- Carries and drives the impeller of a submerged slurry pump at 2,000 r/min. 60 a year.
- Datum: the bearing housing's foot face, up positive.
- Impeller hub: from -48 to -8, bore 24 mm, key 8 × 7 × 32, drawn on by an M8 bolt and washer from below.
- Mechanical seal and lip seal: 28 mm shaft, between -8 and 69.
- Bearings, 30 mm bore: a double-row from 70 to 100.2, a ball bearing from 136 to 155. The lower goes on from below, the upper from above.
- Coupling hub: from 157 to 192, bore 20 mm, key 6 × 6 × 28.
- Loads: 57 N·m at a stall, 1.5 kN of thrust, 1 kN sideways at -42.
- Barrier oil round the seals; sand outside.

Diameters must fall away from the middle, since one bearing comes from each end. So the shaft is 37 mm between the bearings, which gives both a shoulder. Downward it steps to 30, 28 and 24 mm, upward to 30 and 20. It is turned from 42CrMo4 bar, then the key seats are milled and the fits ground.

The side load bends it most just below the lower bearing: 1 kN × 111 mm on 28 mm diameter is 52 MPa. At the coupling, taking only the 16.5 mm left under the key seat, 57 N·m gives 65 MPa. Both are low for this steel, and the stiffness helps the seal's faces stay square.

The lower end stops at -47, 1 mm inside the impeller's hub. The M8 bolt, in a thread 20 mm deep, therefore clamps the hub against the shoulder at -8 and not the washer against the shaft.

The model, in FreeCAD:

```python
"""Pump shaft."""

import math
import FreeCAD as App
import Part
from FreeCAD import Vector

SLIP = 0.04
COARSE = {3: 0.5, 5: 0.8, 6: 1, 8: 1.25, 10: 1.5, 12: 1.75, 16: 2, 20: 2.5}
KEY_SEAT_DEPTH = {6: 3.5, 7: 4, 8: 5}

FREE_PASSAGE = 48
VOLUTE_H = 108
IMPELLER_HUB = (12, 52)
IMPELLER_SEAT = 24
PUMP_KEY = (8, 7, 32)
IMPELLER_Z = FREE_PASSAGE - VOLUTE_H
SEAL_SHAFT_D = 28
BEARING_3306, BEARING_6306, LOWER_BEARING, UPPER_BEARING = (30, 72, 30.2), (30, 72, 19), 70, 136  # 1.5 kN of thrust, and 1 kN across at -42, which puts 3.1 kN on the lower bearing: about 8000 h
HUB_DRAW = 1
COUPLING_HUB_L = 35
COUPLING_BORE = 20
COUPLING_KEY = (6, 6, 28)
COUPLING_Z = UPPER_BEARING + BEARING_6306[2] + 2
PUMP_SHAFT_TOP = COUPLING_Z + COUPLING_HUB_L - 1


def turned(points):
    """The solid that a closed half section in the XZ plane sweeps around Z."""
    face = Part.Face(Part.makePolygon(points + points[:1]))
    return face.revolve(Vector(0, 0, 0), Vector(0, 0, 1), 360)


def stepped(start, outside, lead):
    """The half section of a turned piece on Z: steps (diameter, end) from start, every outer corner chamfered."""
    ring, z0 = [], start
    for d, z in outside:
        ring += [Vector(d / 2, 0, z0), Vector(d / 2, 0, z)]
        z0 = z
    ring += [Vector(0, 0, z0), Vector(0, 0, start)]
    points = []
    for a, b, c in zip(ring[-1:] + ring, ring, ring[1:] + ring[:1]):
        u, v = a - b, c - b
        if b.x == 0 or u.cross(v).y < 0:
            points.append(b)
        else:
            size = min(lead, 0.4 * min(u.Length, v.Length))
            points += [b + w * (size / w.Length) for w in (u, v)]
    return points


def tapped(z, size, depth):
    """The tool for a blind tapped hole that goes up the axis from z."""
    pitch = COARSE[size]
    wide, r = size / 2, round(size - pitch + 0.01, 1) / 2
    drilled = depth + 2 * pitch
    section = [(0, -1), (wide, -1), (wide, depth), (r, depth), (r, drilled),
               (0, drilled + r / math.tan(math.radians(59)))]
    return turned([Vector(x, 0, z + h) for x, h in section])


def key_seat(key, d, z):
    """The outline of a key that lies at z on the +X side of a shaft, on the floor of its seat."""
    x, r = key_floor(key, d), key[0] / 2
    low, high = z - key[2] / 2 + r, z + key[2] / 2 - r
    a, b, c, e = Vector(x, r, low), Vector(x, r, high), Vector(x, -r, high), Vector(x, -r, low)
    sides = [
        Part.LineSegment(a, b),
        Part.Arc(b, Vector(x, 0, high + r), c),
        Part.LineSegment(c, e),
        Part.Arc(e, Vector(x, 0, low - r), a),
    ]
    return Part.Face(Part.Wire([s.toShape() for s in sides]))


def key_floor(key, d):
    return d / 2 - KEY_SEAT_DEPTH[key[1]]


SHAFT_FOOT, SHAFT_SHOULDER = IMPELLER_Z + IMPELLER_HUB[0] + HUB_DRAW, IMPELLER_Z + IMPELLER_HUB[1]
PUMP_KEYS = [(PUMP_KEY, IMPELLER_SEAT, (SHAFT_FOOT + SHAFT_SHOULDER) / 2), (COUPLING_KEY, COUPLING_BORE, (COUPLING_Z + PUMP_SHAFT_TOP) / 2)]

d, _, wide = BEARING_3306
part = turned(stepped(SHAFT_FOOT, [(IMPELLER_SEAT - SLIP, SHAFT_SHOULDER), (SEAL_SHAFT_D, LOWER_BEARING - 0.5), (d, LOWER_BEARING + wide), (d + 7, UPPER_BEARING),
                                   (d, COUPLING_Z), (COUPLING_BORE - SLIP, PUMP_SHAFT_TOP)], lead=0.5))
for key, seat_d, z in PUMP_KEYS:
    part = part.cut(key_seat(key, seat_d, z).extrude(Vector(seat_d, 0, 0)))
part = part.cut(tapped(SHAFT_FOOT, 8, 20))

result = part
Part.show(result)
```
